A robotic mower charges through two of these contacts on its back, which a sprung arm of the dock touches from above. The datum is the seat, a plastic disc 40 mm across with a steel sleeve of 8 mm outside diameter flush in its middle; the sleeve carries the current on to a cable terminal. An M6 stud rises 12.2 mm through the sleeve, and the part also clamps the mower's shell down over it. The dock's contact plane lies 26 mm above the seat. The seat is at the bottom of a round well, 43 mm across, so the tightening tool must reach in from above. It carries 5 A at 29.4 V and stands in rain and sun for years. 6,000 a year.

The contact face must stay bright without plating that the dock's arm would wear through, so the post is solid stainless. Grade 303 cuts freely, which suits a part that is all turning. Its higher resistance doesn't matter over 26 mm at 5 A.

I start from hexagon bar, 20 mm across flats. The lowest 4 mm stay hexagonal for a deep socket, which fits into the well, and the rest is turned to 18 mm. So the flats need no milling.

The M6 thread is 15 mm deep, which lets the foot close on the sleeve before the stud bottoms. The metal foot presses straight on the sleeve, and the current takes that path. The hole is blind and ends about 4 mm below the dimple in the top, so no rain can run down the thread. The upper edge is chamfered by 1 mm.

CAD program (OpenSCAD, mm):

```openscad
// Charging post.

$fn = 96;

post_d = 18;
post_h = 26;
post_hex = 20;
post_hex_h = 4;
post_dimple = 1.5;
post_thread = 15;  // M6
post_drill = 20.5;

eps = 0.01;

// The solid that an outline of (radius, z) sweeps round z.
module turned(outline) {
    rotate_extrude()
        polygon(outline);
}

difference() {
    union() {
        cylinder(h = post_hex_h, r = post_hex / 2 / cos(30), $fn = 6);
        turned([
            [0, 0],
            [post_d / 2, 0],
            [post_d / 2, post_h - 1],
            [post_d / 2 - 1, post_h],
            [post_dimple, post_h],
            [0, post_h - post_dimple]
        ]);
    }
    turned([
        [0, -eps],
        [3.4 + eps, -eps],
        [3, 0.4],
        [3, post_thread],
        [2.5, post_thread],
        [2.5, post_drill - 1.5],
        [0, post_drill]
    ]);
}
```
